Design the tread surface of the footwell on a ride-on floor scrubber.
- It lies on the flat top of a polyethylene water tank with a 6 mm wall. The tank is hollow, and its top spans 360 to 460 mm from front to back: the walls that hold it up stand some 35 mm behind the wall below the seat, and 320 mm or more ahead of it. Drivers climb over the tank's side edges in work boots.
- Datum: the foot of the wall below the seat, on the centre line; distances run forward.
- Room: 288 mm from that wall to the steering column.
- The tank is 313 mm wide each side of the centre at 279 forward, and 338 each side at 2 forward. Between them it bows out, to 327 each side at 140 forward. Its sides drop nearly upright.
- Blind M6 threads in the tank: 270 each side at 26 forward; 244 and 270 each side at 266 forward.
- Two rubber treads, 560 × 52 mm, are glued on top.
- Load: 900 N on one heel.
- Wet boots, grit and detergent. 400 a year.

The tank carries the driver; this part spreads a heel's 900 N over the plastic and takes the wear. It is a mild steel sheet, 4.76 mm thick. The tank's top is hollow below, and the steel, over 100 times as stiff as the plastic, does nearly all the bending. At front and rear the sheet ends short of the walls that hold up the tank's top, and lies there on plastic that gives. Only the tank's sides surely hold it, 650 mm apart. As a strip between them, 277 mm wide, it bears 900 × 650 / 4 / (277 × 4.76² / 6) = 140 MPa, and about a quarter more right under the heel; mild steel yields at 235. The plastic takes off some of that, but how much is not known. A sheet of 3.04 mm would be too thin: in the same sum it bears 343 MPa. It is laser-cut, bent and powder-coated.

The plate is 277 mm deep, which leaves 2 mm to the seat wall and about 9 mm to the column. Both sides are folded down by 59 mm, over the tank's edges where boots land. The tank narrows toward the front, so the folds follow it: 688 mm apart at the rear and 634 mm at the front. Each is one straight bend, which an ordinary brake can make. But the tank's sides bow, and near the middle the folds clear them by 3.3 mm. They need that much: a moulded tank 650 mm wide can come out 1% too wide, which is 3 mm a side. Folds 3 mm further in would clear the sides by only 0.3 mm, and many plates would not go on.

The treads end 280 mm from the centre, so boots climb in and out over 42 to 69 mm of coated steel. Left smooth, it would be slippery with water and detergent: over the powder coat, the top and both bends get a coat with anti-slip grit, masked where the treads are glued. The folds' lower corners lie at shin height, where square steel would cut: they are rounded to 15 mm, and all edges are deburred before coating.

Six 6.6 mm holes take the M6 screws. They lie outside the treads, so a worn plate comes off without lifting the rubber.

The model, in CadQuery:

```python
"""Floor plate. Forward is -y: the wall below the seat stands at y = -686, the centre line is x = 0, and the tank's top lies at z = 466."""

from math import hypot
import cadquery as cq

PLATE = 4.76  # sheet gauge
BEND_R = 6
CLEARANCE = 6.6
DECK_Z = 466
SIDES = (1, -1)

FLOOR_Y, FLOOR_X, FLOOR_HEM = (-965, -688), (317, 344), 412  # the folds clear the tank's bowed sides by 3.3
FLOOR_SCREWS = [(side * x, y) for side in SIDES for x, y in ((244, -952), (270, -952), (270, -712))]

# All edges are deburred. Over the powder coat, the top and both bends get anti-slip grit, except under the treads.

(front, rear), (narrow, wide) = FLOOR_Y, FLOOR_X
run_x, run_y = wide - narrow, rear - front
top = DECK_Z + PLATE
outer_r = BEND_R + PLATE

floor = (
    cq.Workplane("XY", origin=(0, 0, DECK_Z))
    .polyline([(narrow - 12, front), (wide - 12, rear), (12 - wide, rear), (12 - narrow, front)])
    .close()
    .extrude(PLATE)
)

flange = (
    cq.Workplane(cq.Plane(origin=(narrow, front, 0), xDir=(run_y, -run_x, 0), normal=(-run_x, -run_y, 0)))
    .moveTo(PLATE, FLOOR_HEM)
    .lineTo(PLATE, top - outer_r)
    .tangentArcPoint((PLATE - outer_r, top), relative=False)
    .lineTo(-14, top)
    .lineTo(-14, DECK_Z)
    .lineTo(-BEND_R, DECK_Z)
    .tangentArcPoint((0, DECK_Z - BEND_R), relative=False)
    .lineTo(0, FLOOR_HEM)
    .close()
    .extrude(-(hypot(run_x, run_y) - 1.5))
)
floor = floor.union(flange).union(flange.mirror("YZ"))

# the folds' lower corners, at shin height
floor = floor.faces("<Z").edges().filter(lambda e: e.Length() < PLATE + 0.01).fillet(15)

floor = (
    floor.copyWorkplane(cq.Workplane("XY", origin=(0, 0, top)))
    .pushPoints(FLOOR_SCREWS)
    .hole(CLEARANCE)
)

result = floor
```
